One axle is wanted for two wheels at the top of a truck's mast: a chain sheave held in a fork-shaped yoke, and a cable pulley next to it.

- Yoke: 66 mm over both cheeks, each 11.9 mm thick, with reamed 25 mm holes in line.
- Sheave: turns between the cheeks on two ball bearings of 25 mm bore, whose middles are 21 mm apart. The chain loads it with up to 17.6 kN.
- Pulley: sits against the yoke's inner side; its hub is 54 mm long with a 25.2 mm bore and turns on the axle itself. It carries only a light cable and needs about 0.5 mm of end play.
- The axle goes in from the pulley's side. Beyond the yoke's far side, 15 mm are free before the moving carriage.
- It must come out again with hand tools when bearings are changed.
- Indoor use; 200 a year.

Bending between the cheeks decides the strength. Each bearing passes on 8.8 kN, 16.6 mm from the middle of its cheek: 146 N m. A 25 mm pin has 1,530 mm³, so it sees 95 MPa, and plain C45 is enough. The bearings' bore sets the diameter anyway; 24.98 mm slides through them and the yoke by hand.

A head of 32 x 4 mm keeps the pulley on. From under it, 120.5 mm hold the pulley with its play and the yoke. Then comes a 1.3 mm groove, turned to 23.9 mm, for a standard circlip, with 0.3 mm of play. One ring removed frees the whole axle. The shank ends 4.5 mm past the yoke with a 1 mm chamfer. The pin is turned from bar against the tailstock and zinc plated.

The part in FreeCAD (millimetres):

```python
"""Pulley pin."""

import FreeCAD as App
import Part
from FreeCAD import Vector

SHEAVE_GRIP = 66
PULLEY_GRIP, PIN_PLAY = SHEAVE_GRIP + 54.5, 0.3


def lathe(profile):
    """The half section (radius, height), revolved about z."""
    points = [Vector(r, 0, z) for r, z in profile]
    face = Part.Face(Part.makePolygon(points + points[:1]))
    return face.revolve(Vector(0, 0, 0), Vector(0, 0, 1), 360)


def pin_profile(grip):
    """A headed pin of 25 with a groove for a DIN 471 circlip."""
    groove = grip + PIN_PLAY
    end = grip + 4.5
    return [
        (0, -4), (16 - 1, -4), (16, -4 + 1), (16, 0), (12.49, 0),
        (12.49, groove), (11.95, groove), (11.95, groove + 1.3), (12.49, groove + 1.3),
        (12.49, end - 1), (12.49 - 1, end), (0, end),
    ]


def make_pulley_pin():
    return lathe(pin_profile(PULLEY_GRIP))


result = make_pulley_pin()
Part.show(result)
```
